- One sheet of a servo motor's stator iron; the stack is 56 mm long. 112 per motor, 3.36 million a year.
- Datum: the axis, and the middle of the first tooth.
- Frame: aluminium bore of 121.82 H6 (up to 0.025 over), shrunk on hot; it must still grip at 100 °C.
- Rotor: 80 across, eight poles, up to 3,000 r/min. Its sheets are under 73 across, of the same steel and number.
- Twelve coils, each on its own tooth, 100 turns of 0.63 wire, laid by a needle in a lane 2.9 wide.
- Insulating end caps: a 1.8 mm peg on each tooth's middle line, at radius 56.3.
- Guide pin in the frame: 3 mm, 6 off the first tooth's middle line, reaching in to 58.9 from the axis, measured along that line.

The field alternates at 3,000 / 60 × 4 = 200 Hz at most, so 0.5 mm M400-50A sheet keeps eddy losses moderate, and 112 sheets make the stack. Millions a year call for a progressive die. The 81.5 bore is wide enough for the rotor's sheet to be blanked from the same middle first.

The ring is closed, which keeps the bore round under the frame's squeeze. Its 122 outside is 0.18 tight; warming to 100 °C loses 11.5 × 10⁻⁶ × 122 × 80 = 0.11 and leaves 0.07 at the nominal sizes. The outside's tolerance is −0.02/+0.06, so at worst 0.18 − 0.02 − 0.025 − 0.112 = 0.023 is left, and the frame still grips. With a lower limit of −0.05 it could be 0.007 loose.

Teeth are 10 wide. With twelve teeth and eight poles, neighbouring teeth's fluxes are a third of a cycle apart, so the yoke's flux peaks at 1/√3 of a tooth's, and 10 / √3 = 5.8 would match the teeth. It has 5.6 behind the slots, and 5.1 under the guide pin's notch, so its flux density is 3% above the teeth's, and 13% above over the notch's 3 mm. Slot mouths are 3 wide for the needle, with rounded lips. Peg holes of 1.9 sit where the flux divides, on the teeth's middle lines.

CAD program (CadQuery, mm):

```python
"""Stator lamination."""

import math
import cadquery as cq

TEETH = 12
SHEET = 0.5
STATOR_D, AIR_BORE = 122, 81.5  # the outside is held to -0.02/+0.06, so that the frame still grips at 100 C
TOOTH_W, SHOE_AT, YOKE_AT, MOUTH_W, MOUTH_R, SLOT_R = 10, 42.5, 53.5, 3, 0.4, 0.6
STATOR_KEY_Y = 6
KEY_NOTCH_W = 3.1
KEY_NOTCH_AT = 58.6
PEG_AT = 56.3
PEG_HOLE = 1.9


def polar(r, angle):
    return r * math.cos(math.radians(angle)), r * math.sin(math.radians(angle))


def turned_by(point, angle):
    c, s = polar(1, angle)
    return point[0] * c - point[1] * s, point[0] * s + point[1] * c


def outline(points):
    """A sheet-thick body through corners (x, y), or (x, y, radius) where the corner is rounded."""
    body = cq.Workplane("XY").polyline([p[:2] for p in points]).close().extrude(SHEET)
    for radius in sorted({p[2] for p in points if len(p) > 2}):
        spots = [p[:2] for p in points if p[2:] == (radius,)]
        body = (
            body.edges("|Z")
            .filter(lambda e: any(math.dist((e.Center().x, e.Center().y), p) < 1e-5 for p in spots))
            .fillet(radius)
        )
    return body


SLOT_ANGLE = 180 / TEETH
MOUTH_AT = turned_by((SHOE_AT, TOOTH_W / 2), -SLOT_ANGLE)[0]


def slot_wall(inset=0):
    """The corners of a slot that lies along x, from one shoe round to the other, inset from the steel."""
    y = TOOTH_W / 2 + inset
    shoe = (MOUTH_AT + inset - y * polar(1, SLOT_ANGLE)[1]) / polar(1, SLOT_ANGLE)[0]
    flank = [(*turned_by((x, y), -SLOT_ANGLE), SLOT_R - inset) for x in (shoe, YOKE_AT - inset)]
    return [*flank, ((YOKE_AT - inset) / polar(1, SLOT_ANGLE)[0], 0, SLOT_R - inset), *[(x, -y, r) for x, y, r in flank[::-1]]]


def slot_corners():
    """The slot that follows the first tooth, with its mouth."""
    mouth = [(AIR_BORE / 2 - 2, -MOUTH_W / 2), (MOUTH_AT, -MOUTH_W / 2, MOUTH_R)]
    corners = [*mouth, *slot_wall(), *[(p[0], -p[1], *p[2:]) for p in mouth[::-1]]]
    return [(*turned_by(p, SLOT_ANGLE), *p[2:]) for p in corners]


def key_notch_corners():
    return [(x, STATOR_KEY_Y + s * KEY_NOTCH_W / 2, 0.3) for x, s in ((KEY_NOTCH_AT, 1), (KEY_NOTCH_AT, -1), (STATOR_D / 2 + 1, -1), (STATOR_D / 2 + 1, 1))]


slot = outline(slot_corners())
sheet = (
    cq.Workplane("XY")
    .circle(STATOR_D / 2)
    .circle(AIR_BORE / 2)
    .polarArray(PEG_AT, 0, 360, TEETH)
    .circle(PEG_HOLE / 2)
    .extrude(SHEET)
)
for i in range(TEETH):
    sheet = sheet.cut(slot.rotate((0, 0, 0), (0, 0, 1), i * 360 / TEETH))

result = sheet.cut(outline(key_notch_corners()))
```
